Kitchen scissors have a riveted pivot that should be hidden from view and from crumbs, front and back, by the same cover. Heights are from the outer face of the blade next to it.

- The cover holds on a round steel rim, 16 mm across, from 1.0 to 2.5 mm high.
- Inside that rim, a 6.8 mm wide centre rises to 3.15 mm on one side of the scissors.
- Under the rim lie washers of 14 mm diameter.
- The blade may turn beneath the cover, so the two must not rub.
- Top no higher than 6 mm; the handles come no nearer than 20 mm to the pivot's axis.
- It is pushed on by hand at the end of assembly and must stay on through daily dishwashing. Water that gets in must get out.
- 400,000 a year, two to each pair.

Injection moulded polypropylene suits this: it stands hot detergent and is springy enough for a snap fit.

The cap is 18 mm across and 4.6 mm high. Its 15.92 mm bore is slightly tight on the 16 mm rim, so it doesn't rattle. Three barbs, each a 25 degree arc standing 0.3 mm inward, catch under the rim. Short arcs make the skirt bulge in three places only, both when it is pushed on and when it is stripped off the mould's core. They have a ramp on the entry side.

A ring under the roof lands on top of the rim and fixes the height. That leaves 0.2 mm between the mouth and the blade, which prevents rubbing and lets water under the rim drain. Water also seeps in above the rim, where a plain bore, tight all round, would trap it. So six grooves in the bore, 2 mm wide and 0.4 mm deep, run 3 mm up from the mouth, which is 0.7 mm past the top of the rim. In line with each, the ring has a gap 2 mm wide and 0.7 mm high. The cap can be pushed on at any angle: when the scissors stand in the basket, three grooves could leave water 3 mm deep below the lowest one, but six leave 0.6 mm at most, which dries out through them. If the scissors lie flat, the lower cap drains when they are picked up. The grooves stay clear of the barbs and leave about 0.6 mm of the skirt's wall. The roof clears the raised centre by 0.4 mm.

Between the grooves the skirt is about 1 mm thick, as is the roof's middle, so the part cools evenly. The outside has 1 degree of draft and a 1.2 mm rounded top edge.

The model, in CadQuery:

```python
"""Pivot cap. Its mouth is z = 0. The rim of the rivet's head, or the rivet washer, lies between the barbs and the ring."""

from math import radians, tan
import cadquery as cq

BLADE_T = 2
THRUST_T = 1
RIM_D, RIM_T, RIM_Z = 16, 1.5, BLADE_T + THRUST_T  # the rivet's head and the rivet washer have the same rim, for the caps
CAP_D, CAP_R = 18, 1.2
DISH_D, DISH_FLOOR_D, DISH_DEPTH = 14.6, 13, 0.25
CAP_H, CAP_WALL, CAP_GAP, CAP_DRAFT = 4.6, 1, 0.2, 1  # water drains through the gap to the blade
CAP_BORE = RIM_D - 0.08  # tight on the rim
RING_D, RING_WALL, ROOT_R = 10, 0.7, 0.3  # a ring under the roof seats the cap on the rim
BARBS, BARB_ARC = 3, 25  # inside the skirt, which is free to spread as it leaves the core and as it passes the rim
BARB, BARB_RAMP, BARB_LAND = 0.3, 0.2, 0.1
DRAIN_W, DRAIN_H, DRAIN_DEPTH = 2, 3, 0.4  # grooves in the bore that let water past the rim, in line with gaps in the ring

r, bore, roof = CAP_D / 2, CAP_BORE / 2, CAP_H - DISH_DEPTH - CAP_WALL
catch, slope = RIM_Z - BLADE_T - CAP_GAP, tan(radians(CAP_DRAFT))
seat = catch + RIM_T

section = (
    cq.Sketch()
    .polygon([
        (0, roof), (RING_D / 2, roof), (RING_D / 2, seat), (RING_D / 2 + RING_WALL, seat), (RING_D / 2 + RING_WALL, roof),
        (bore - (roof - seat) * slope, roof), (bore, seat), (bore, 0), (r, 0), (r - CAP_H * slope, CAP_H), (DISH_D / 2, CAP_H),
        (DISH_FLOOR_D / 2, CAP_H - DISH_DEPTH), (0, CAP_H - DISH_DEPTH), (0, roof),
    ])
    .vertices(cq.selectors.NearestToPointSelector((r - CAP_H * slope, CAP_H, 0)))
    .fillet(CAP_R)
    .reset()
    .vertices(cq.selectors.BoxSelector((1, roof - 0.01, -1), (r, roof + 0.01, 1)))
    .fillet(ROOT_R)
    .reset()
)
cap = cq.Workplane("XZ").placeSketch(section).revolve(360, (0, 0, 0), (0, 1, 0))

barb = (
    cq.Workplane("XZ")
    .polyline([(bore, 0), (bore, catch), (bore - BARB, catch - BARB_RAMP), (bore - BARB, catch - BARB_RAMP - BARB_LAND)])
    .close()
    .revolve(BARB_ARC, (0, 0, 0), (0, 1, 0))
)
for i in range(BARBS):
    cap = cap.union(barb.rotate((0, 0, 0), (0, 0, 1), i * 360 / BARBS))

# Each bar cuts two opposite grooves and the ring's gaps between them; all the grooves are evenly spaced and miss the barbs
bar = cq.Workplane("XY").box(2 * (bore + DRAIN_DEPTH), DRAIN_W, DRAIN_H, centered=(True, True, False))
for i in range(BARBS):
    cap = cap.cut(bar.rotate((0, 0, 0), (0, 0, 1), BARB_ARC / 2 + (i + 0.5) * 180 / BARBS))

result = cap
```
